Design the base of a coupling jaw, by which one indoor trailer pulls another. The base joins two jaw bars to a hollow post and must be replaceable if the jaw is bent.

All sizes are from the middle of the jaw on the post's face:
- Post: 90 mm wide, 5 mm wall, flat from 132 mm below to 102 mm above. M8 weld nuts sit behind the wall at 27 mm to each side, 52 mm below and 20 mm above.
- Jaw bars: 20 mm thick and 34 mm wide at the root, centred 43 mm above and below. They are welded on.
- The coupling pin stands 135 mm out from the post's face.
- Load on the pin: 3 kN in any horizontal direction, repeated at every start and stop.
- Indoors, painted surroundings.
- Quantity: 80 a year.

Sideways pull governs. 3 kN at 135 mm, held by screws 54 mm apart, gives 7.5 kN on one side, or 3.75 kN per M8 screw. The lower screws stand 10 mm outside their bar's flank, the upper ones 16 mm from their bar's corner. A 30 mm strip of 10 mm plate sees 3.75 kN x 16 mm / 500 mm³ = 120 MPa there, which S355 carries; the life of the weld beside it is to be tested.

The plate is 84 x 134 mm. That leaves 14 mm beyond the outer faces of the bars for the weld, and 15 mm from the screw axes to the sides. Beside the lower bar the room is too small for a fillet: the screws' 16 mm washers leave 2 mm to its flanks, and a 5 mm fillet there would lift them by its edge. The bars' designer is therefore asked for a 6 mm bevel at the root of both flanks, on both bars so that they stay alike. The bars still lack it, and no jaw is to be welded before they have it. The bevels are then filled with weld and dressed flush, and the fillets above and below each bar stop at its corners, so the washers lie flat. Four 9 mm holes take M8 screws from outside into the post's nuts, so a bent jaw comes off without cutting the frame.

It is a flat laser blank with 5 mm corners. The holes are drilled and the edges tumbled before the bars are welded on; then the jaw is powder-coated.

The model, in CadQuery:

```python
"""Jaw plate."""

import cadquery as cq

CLEAR = {3: 3.4, 4: 4.5, 5: 5.5, 6: 6.6, 8: 9, 10: 11, 12: 13.5, 16: 17.5}
JAW_SCREWS = [(x, z) for x in (-27, 27) for z in (-52, 20)]  # the lower washers leave 2 to the jaw bar, so its flanks need a bevel that is welded flush

plate = (
    cq.Workplane("XZ")
    .rect(84, 134)
    .extrude(10)
    .edges("|Y")
    .fillet(5)
    .faces("<Y")
    .workplane(origin=(0, 0, 0))
    .pushPoints(JAW_SCREWS)
    .hole(CLEAR[8])
)

result = plate
```
